Under the deck of a robot's base hangs a 400 W servo motor on a plate, and two pillars like this one join plate and deck, 39 mm apart face to face. Each takes two M4 screws from the deck above and two from the plate below, on the same two lines, 32.8 mm apart and 63.4 and 63.7 mm from the base's vertical axis. There is room only between screw heads that reach out to 54.5 mm from that axis and a wall at 71 mm, which steps in to 70 mm over the last 2 mm below the deck. At peak the motor puts 160 N into its belt, and about 45 W of motor heat should flow through the pair into the deck. We need 800 a year.

Heat decides the form. Four round posts of 12 mm would hold the motor, but one solid bar across both screw lines has more than twice the section of two such posts: 32.8 × 12 + π × 6² = 507 mm².

In 6061 aluminium, at about 167 W/m K, that gives 0.039 / (167 × 0.000507) = 0.46 K/W. With half of the 45 W in each pillar, the drop along it is about 10 K. Steel would conduct far worse.

The bar is 12 mm thick with round ends. It lies between 55.4 and 69.7 mm from the base's axis, and so clears both the screw heads and the wall, whose step at the deck is the closest, at 0.3 mm.

It is milled from a block, with both end faces flat for good contact. The M4 threads are 13 mm deep from each end, which leaves solid metal between them.

CAD program (FreeCAD, mm):

```python
"""Motor pillar. The origin lies midway between its screw lines, 61.4 from the base's axis; z = 0 is the end on the motor's plate, and z points up to the deck."""

import math
import FreeCAD as App
import Part
from FreeCAD import Vector

Z = Vector(0, 0, 1)
PITCH = {2: 0.4, 2.5: 0.45, 3: 0.5, 4: 0.7, 5: 0.8, 6: 1, 8: 1.25}  # ISO metric coarse
J1_POSTS, PILLAR_L, PILLAR_R = [(x, s * y) for x, y in ((-50, 39), (-24, 59)) for s in (-1, 1)], 39, 6


def tapped(way, spots, thread, depth):  # way points at the tool; spots lie on the face where it enters
    core = (thread - PITCH[thread]) / 2
    tools = []
    for spot in spots:
        tools.append(Part.makeCylinder(thread / 2, depth, spot, -way))
        tools.append(Part.makeCylinder(core, depth + 2 * PITCH[thread], spot, -way))
    return tools


def hull(circles):
    """The outline of tangents round two equal circles, listed from left to right along x."""
    (u1, v, r), (u2, _, _) = circles
    return Part.Wire([
        Part.LineSegment(Vector(u1, v - r, 0), Vector(u2, v - r, 0)).toShape(),
        Part.Arc(Vector(u2, v - r, 0), Vector(u2 + r, v, 0), Vector(u2, v + r, 0)).toShape(),
        Part.LineSegment(Vector(u2, v + r, 0), Vector(u1, v + r, 0)).toShape(),
        Part.Arc(Vector(u1, v + r, 0), Vector(u1 - r, v, 0), Vector(u1, v - r, 0)).toShape(),
    ])


PILLAR_HOLES = [(s * math.dist(J1_POSTS[0], J1_POSTS[2]) / 2, 0) for s in (-1, 1)]
PILLAR_OUTLINE = [(u, v, PILLAR_R) for u, v in PILLAR_HOLES]
PILLAR_CUTS = {
    "deck screws": tapped(Z, [Vector(u, v, PILLAR_L) for u, v in PILLAR_HOLES], 4, 13),
    "plate screws": tapped(-Z, [Vector(u, v, 0) for u, v in PILLAR_HOLES], 4, 13),
}

piece = Part.Face(hull(PILLAR_OUTLINE)).extrude(Z * PILLAR_L)
for tools in PILLAR_CUTS.values():
    for tool in tools:
        piece = piece.cut(tool)

result = piece.removeSplitter()
Part.show(result)
```
